Forty-six of these sheets form most of the 26 mm iron pack in a hub motor whose magnets turn outside it; six sheets with sensor notches complete the pack.
- Thirty magnets, 8.9 mm wide, pass at a radius of 43 mm. Keep a 0.5 mm air gap.
- The carrier inside has a 48.08 mm seat. Its key groove is a 6 mm round, centred 25.8 mm from the axis.
- There are 27 coils, one per tooth, each of 22 turns of two 0.55 mm strands. Slots also need room for an insulating lining.
- Flux alternates at 50 Hz at full speed. Torque peaks at 6 N m.
- The sheets must hold together as a pack before they are wound.
- 69,000 a year.

At 69,000 a year a progressive die pays. It stamps 0.5 mm M400-50A strip, thin enough for modest losses at 50 Hz.

The outside is 85 mm, which leaves the 0.5 mm gap. The teeth have parallel sides 4 mm apart, so the flux is even along them. The yoke behind the slots is 2.75 mm, more than the 2 mm that half a tooth's flux needs. Each slot has about 47 mm². Two coil sides hold 88 strands, or 21 mm² of copper, a fill of 44 %, which leaves room for lining and winding. The 2 mm slot mouth passes both strands side by side.

A rounded key, 5.9 mm in diameter, fits the carrier's groove with 0.1 mm of play. Nine half-sheared pegs, 0.25 mm high, sit on every third tooth. They are 0.02 mm larger than the pits of the next sheet, so the die locks the pack as it stamps. On the first sheet of each pack, pegs would also lock into the pack before it, so that one sheet has nine 1.5 mm holes right through in their place. The die brings in the punches for them once every 52 sheets. The second sheet's pegs grip in these holes as they would in pits, and reach only halfway through. The first sheet thus has no pegs to locate the plastic insulator on that end of the pack, so pins through the slots line it up while its glue sets. The program builds both sheets, and its result is the one with pegs.

The part in CadQuery (millimetres):

```python
"""Lamination."""

from math import cos, radians, sin, tan
import cadquery as cq

TEETH = 27
STATOR_D = 85
STATOR_BORE = 48
SHEET_T = 0.5
TOOTH_W = 4
SLOT_ROOT_X = 28  # centre of the slot's round bottom
SLOT_TOP_X = 39.6  # where the tooth shoes begin
SLOT_MOUTH_X = 41.3
SLOT_MOUTH_W = 2
STACK_KEY_D = 6  # round key between laminations and carrier
STACK_KEY_DEPTH = 1.2
STACK_KEY_PLAY = 0.1
LOCKS, LOCK_R, LOCK_D, LOCK_H, LOCK_PRESS = 9, 33, 1.5, 0.25, 0.02  # half-sheared pegs, which lock each sheet into the next
STACK_KEY_X = -(STATOR_BORE + STACK_KEY_D) / 2 + STACK_KEY_DEPTH
TOOTH_PITCH = 360 / TEETH
HALF_PITCH = radians(TOOTH_PITCH / 2)
SLOT_ROOT_R = SLOT_ROOT_X * sin(HALF_PITCH) - TOOTH_W / 2


def slot_half_width(x):
    return x * tan(HALF_PITCH) - TOOTH_W / 2 / cos(HALF_PITCH)


def slot_cutter():
    """One winding slot along +x, from its round bottom out through its mouth."""
    r, half = SLOT_ROOT_R, slot_half_width(SLOT_TOP_X)
    x, y = SLOT_ROOT_X - r * sin(HALF_PITCH), r * cos(HALF_PITCH)
    mouth_end = STATOR_D / 2 + 1  # past the rim
    return (
        cq.Workplane("XY")
        .moveTo(x, -y)
        .threePointArc((SLOT_ROOT_X - r, 0), (x, y))
        .lineTo(SLOT_TOP_X, half)
        .lineTo(SLOT_MOUTH_X, SLOT_MOUTH_W / 2)
        .lineTo(mouth_end, SLOT_MOUTH_W / 2)
        .lineTo(mouth_end, -SLOT_MOUTH_W / 2)
        .lineTo(SLOT_MOUTH_X, -SLOT_MOUTH_W / 2)
        .lineTo(SLOT_TOP_X, -half)
        .close()
        .extrude(SHEET_T)
        .val()
    )


slot = slot_cutter()

lamination = (
    cq.Workplane("XY")
    .circle(STATOR_D / 2)
    .circle(STATOR_BORE / 2)
    .extrude(SHEET_T)
    # key, before the slots, one of which cuts into its circle
    .moveTo(STACK_KEY_X, 0)
    .circle((STACK_KEY_D - STACK_KEY_PLAY) / 2)
    .extrude(SHEET_T)
    # winding slots
    .polarArray(0, TOOTH_PITCH / 2, 360, TEETH)
    .eachpoint(lambda loc: slot.moved(loc), combine="cut")
    # pegs, hollow from below
    .polarArray(LOCK_R, 0, 360, LOCKS)
    .circle((LOCK_D + LOCK_PRESS) / 2)
    .extrude(SHEET_T + LOCK_H)
    .polarArray(LOCK_R, 0, 360, LOCKS)
    .circle(LOCK_D / 2)
    .cutBlind(LOCK_H)
)

result = lamination
```
